Four posts join the two decks of a quadcopter's body, whose facing sides are 22 mm apart; that makes 8,000 posts a year. Each deck is held by an M2 screw on the post's axis. Measured from either end face, the screws reach in 4 mm, or 5 mm at the lower end of two of the posts. Covers with 3.7 mm bores slide over the posts and must come off again by hand. The posts share a 7 N battery load in hard manoeuvres. In a crash a screw should fail before the post does, and the craft has no grams to spare.

A plain turned post in 6061-T6 does this, anodised against wear from the covers. At 3.5 mm diameter it leaves 0.2 mm in the covers' bores, enough to slide by hand.

The weak section is round the thread, where the wall is 0.75 mm. Its area is π/4 x (3.5² - 2²) = 6.5 mm², which yields at about 1,800 N. An M2 stainless screw yields near 930 N, so the screw goes first, as asked.

Each end is tapped 6.5 mm deep. That takes the 5 mm screw with 1.5 to spare, so any post fits any place and either way up. The 1.6 mm core hole runs right through, which saves a little mass and lets chips and coating fluid out. Small 0.2 mm chamfers lead the covers on.

CAD program (FreeCAD, mm):

```python
"""Standoff."""

import FreeCAD as App
import Part
from FreeCAD import Vector

STANDOFF_L = 22
M2 = 2
M2_CORE = 1.6
STANDOFF_D, STANDOFF_THREAD = 3.5, 6.5

part = Part.makeCylinder(STANDOFF_D / 2, STANDOFF_L)
part = part.makeChamfer(0.2, [e for e in part.Edges if isinstance(e.Curve, Part.Circle)])

part = part.cut(Part.makeCylinder(M2_CORE / 2, STANDOFF_L))
for z in (STANDOFF_L - STANDOFF_THREAD, 0):
    part = part.cut(Part.makeCylinder(M2 / 2, STANDOFF_THREAD, Vector(0, 0, z)))

result = part.removeSplitter()
Part.show(result)
```
